This part closes the top of a fuse tube against arc gas, clamps the fuse link's button, and takes 100 A from a sprung contact leaf above; crews remove it with a spanner at each re-fusing. Heights count from the top of the tube's brass neck, which has an M22 × 1.5 thread for 10 mm down and a 28.5 mm shoulder 15 mm down: the button, 19 to 20 mm across and 2.5 mm thick, lies on the neck, and the leaf has a round recess with its 22 mm mouth 12 mm up, walls at 45° and a flat roof 4 mm deeper. The leaf presses down with 68 N, must centre itself on the part and let go when the tube sinks, and lives in salt air; the need is 30,000 a year.

Current passes straight from leaf to button through this part, so it is copper, silvered for the contact. It is turned from 25.4 mm hexagon bar, which leaves flats for the spanner, full to 11 mm above the rim.

The top is a ball of 12.7 mm radius, half the bar's width, with its centre 5 mm above the neck. It touches the recess's 45° walls on a circle 18 mm across, which centres the leaf yet lets go downward. A full ball would strike the roof, 11 mm above its centre, so the crown is cut flat at 10 mm.

Inside, the bore is 13.5 mm deep and its floor presses on the button. The rim then still stands 4 mm above the neck's shoulder, so all the tightening goes into the button, which seals the tube. Six turns of thread engage. A relief of 22.4 mm diameter, 3 mm long, gives the threading tool its run-out.

The part in build123d (millimetres):

```python
"""Cap. z = 0 is its rim, 11 mm below the top of the neck; UPPER_Z (foot of the brass ferrule) and CAP_Z (this rim) count along the tube from the hinge axis."""

from math import cos, radians, sin, sqrt
from build123d import *

FERRULE_D = 28.5
UPPER_Z = 217
UPPER_L = 36
NECK_L = 5
THREAD_D = 22
THREAD_L = 10
CAP_AF, CAP_H, CAP_FLATS, CAP_BALL_Z, CAP_BALL_R = 25.4, 26, 11, 16, 12.7
BUTTON_T = 2.5
NECK_TOP = UPPER_L + NECK_L + THREAD_L
CAP_Z = 257
CAP_DEPTH, CAP_RELIEF_D, CAP_RELIEF_L = UPPER_Z + NECK_TOP + BUTTON_T - CAP_Z, 22.4, 3
UP = (Align.CENTER, Align.CENTER, Align.MIN)
DOWN = (Align.CENTER, Align.CENTER, Align.MAX)


def step(point, length, angle):
    """The point that lies a length away in the side view, at an angle from +x toward +z."""
    return point[0] + length * cos(radians(angle)), point[1] + length * sin(radians(angle))


CAP_CROWN, CAP_SHOULDER = sqrt(CAP_BALL_R**2 - (CAP_H - CAP_BALL_Z) ** 2), step((0, CAP_BALL_Z), CAP_BALL_R, 20)

with BuildPart() as part:
    with BuildSketch(Plane.XZ):
        with BuildLine():
            Polyline((CAP_CROWN, CAP_H), (0, CAP_H), (0, 0), (CAP_AF / 2, 0), (FERRULE_D / 2, 1), (FERRULE_D / 2, CAP_FLATS), CAP_SHOULDER)
            RadiusArc(CAP_SHOULDER, (CAP_CROWN, CAP_H), -CAP_BALL_R)
        make_face()
    revolve()
    with BuildSketch():
        RegularPolygon(CAP_AF / 2, 6, major_radius=False)
    extrude(amount=CAP_H, mode=Mode.INTERSECT)
    Cylinder(THREAD_D / 2, CAP_DEPTH, align=UP, mode=Mode.SUBTRACT)
    with Locations((0, 0, CAP_DEPTH)):
        Cylinder(CAP_RELIEF_D / 2, CAP_RELIEF_L, align=DOWN, mode=Mode.SUBTRACT)

result = part.part
```
